Two parallel beams carry the linear guides on which a treatment table's leg section slides. Each takes one profile rail, 15 mm wide and 480 mm long, held by eight M4 screws 60 mm apart, the first 30 mm from its end. Measured from the beam's rear end, where it is welded to a plate, a second welded plate stands at 316 to 324 mm and the rest overhangs. The section slides out by 203 mm. The worst load is 5.2 kN down, when a heavy patient sits on the section's corner: it falls at 247 mm with the section home and at 450 mm with it fully out. The shop welds its frames and needs 240 beams a year.

A solid 30 mm square bar in S355, bright-drawn, gives the 15 mm rail a flat seat 30 mm wide and needs only sawing and tapping.

The plates are 324 mm apart, middle to middle, and with the section home the load lies 251 mm from one and 73 mm from the other. So 5200 × 251 × 73 / 324 = 294 N m. The bar's section modulus is 30³ / 6 = 4,500 mm³, which makes 65 N/mm², about a fifth of yield.

With the section fully out, the load hangs 130 mm past the second plate's middle. That is 5200 × 130 = 676 N m and 150 N/mm², under half of the 345 at which S355 yields in this thickness. A 30 × 30 × 3 mm tube in S235 would weigh 1.2 kg instead of 3.4 kg, but its section modulus is only about 2,480 mm³. That makes 273 N/mm², 16% over its yield of 235, so it would stay bent.

It is 484 mm long, so the rail ends 2 mm inside each end. The eight M4 holes are tapped 8 mm deep, the first 32 mm from the rear end. The rail's M4 × 16 screws reach 6.3 mm into them, about nine threads, and are set with threadlocker. A solid end needs no plug, so the frame's designer is asked to leave out the 30 × 30 mm tube plug at the outer end of each beam.

The top stays free of welds and of powder coat, because either would lift the rail off its seat.

CAD program (build123d, mm):

```python
"""Cradle bar. Its top is kept free of welds and coat: the rail lies on it."""

from build123d import *

PLATE = 8
CRADLE_BAR, TAP_DEPTH = 30, 8  # solid square bar, S355
CRADLE_X, CRADLE_END = (284, 608), 772  # middles of its rear and middle plates, and its bars' ends
GUIDE_X = 530
GUIDE_PITCH = 60
GUIDE_HOLES = 8
LEG_CELL_X = CRADLE_X[0] + PLATE / 2


with BuildPart() as side:
    with BuildSketch(Plane.YZ):
        Rectangle(CRADLE_BAR, CRADLE_BAR)
    extrude(amount=CRADLE_END - LEG_CELL_X)
    with Locations((GUIDE_X - LEG_CELL_X, 0, CRADLE_BAR / 2)), GridLocations(GUIDE_PITCH, 0, GUIDE_HOLES, 1):
        Hole(4 / 2, TAP_DEPTH)  # M4

result = side.part
```
